A ceiling fan's blades should look as if woven cane were let into them, with dark wood showing through the weave. This part gives that look from below. It is glued into a pocket 1.5 mm deep, symmetric about the blade's centre line, which runs from 232.5 to 477 mm from the motor's axis and widens from about 50 mm near its inner end to 65 mm near the outer, with rounded corners. It must not stand proud of the pocket. At the motor's limit of 429 rpm it is thrown outward with about 9 N, and it gets wiped when the blade is dusted. Every fan has four, which makes 200,000 a year, and hand weaving is too dear.

Real cane would have to be cut, stretched and trimmed by hand, so I mould the pattern in ABS as one flat piece. A constant 1.2 mm lets it fill and cool evenly, and leaves 0.3 mm of the pocket's depth free.

The outline follows the pocket with 0.5 mm of play on all sides, about 243 x 64 mm overall.

The weave is drawn with two sizes of hole. Eyes of 7 mm stand on a 12.8 mm grid, 19 by 5. Round each crossing between them are four holes of 1.8 mm, which read as the gaps between strands. Between a small hole and the nearest full eye there is 2.9 mm of plastic.

At the edge a small hole is left out if it would come within 0.9 mm of the outline. An eye there is either made smaller, to keep that web, or cut open like trimmed cane.

The part in CadQuery (millimetres):

```python
"""Cane panel."""

import cadquery as cq

CANE_OUTLINE = [(233, 10, 20), (243, 24.5, 18), (469, 32.5, 14), (479, 0, 55)]
CANE_T = 1.2
CANE_PITCH, CANE_X, CANE_HOLES = 12.8, 355, (19, 5)
CANE_EYE_D, CANE_GAP_D, CANE_GAP_R, CANE_WEB = 7, 1.8, 2.9, 0.9


def symmetric(half, thickness):
    """The plate whose upper half runs through these rounded corners."""
    corners = half + [(x, -y, r) for x, y, r in reversed(half) if y]
    plate = cq.Workplane("XY").polyline([c[:2] for c in corners]).close().extrude(thickness)
    for x, y, r in corners:
        corner = cq.selectors.NearestToPointSelector((x, y, thickness / 2))
        plate = plate.edges("|Z").edges(corner).fillet(r)
    return plate


panel = symmetric(CANE_OUTLINE, CANE_T)  # woven cane as a flat moulding
body = panel.solids().val()
outline = panel.faces("<Z").wires().val()

grid = cq.Workplane("XY", origin=(CANE_X, 0, 0))
eyes = grid.rarray(CANE_PITCH, CANE_PITCH, *CANE_HOLES).vals()
crossings = grid.rarray(CANE_PITCH, CANE_PITCH, *[n + 1 for n in CANE_HOLES]).vals()
around = [(CANE_GAP_R, 0), (0, CANE_GAP_R), (-CANE_GAP_R, 0), (0, -CANE_GAP_R)]
gaps = [c + cq.Vector(x, y, 0) for c in crossings for x, y in around]
holes = []
for centre, r in [(e, CANE_EYE_D / 2) for e in eyes] + [(g, CANE_GAP_D / 2) for g in gaps]:
    room = -CANE_WEB
    if body.isInside(centre + cq.Vector(0, 0, CANE_T / 2)):
        room += outline.distance(cq.Vertex.makeVertex(*centre.toTuple()))
    if room >= r or r > 1:  # at the edge an eye is cut open, or keeps a web
        holes.append(cq.Solid.makeCylinder(room if r / 2 < room < r else r, CANE_T, centre))

result = panel.cut(cq.Compound.makeCompound(holes))
```
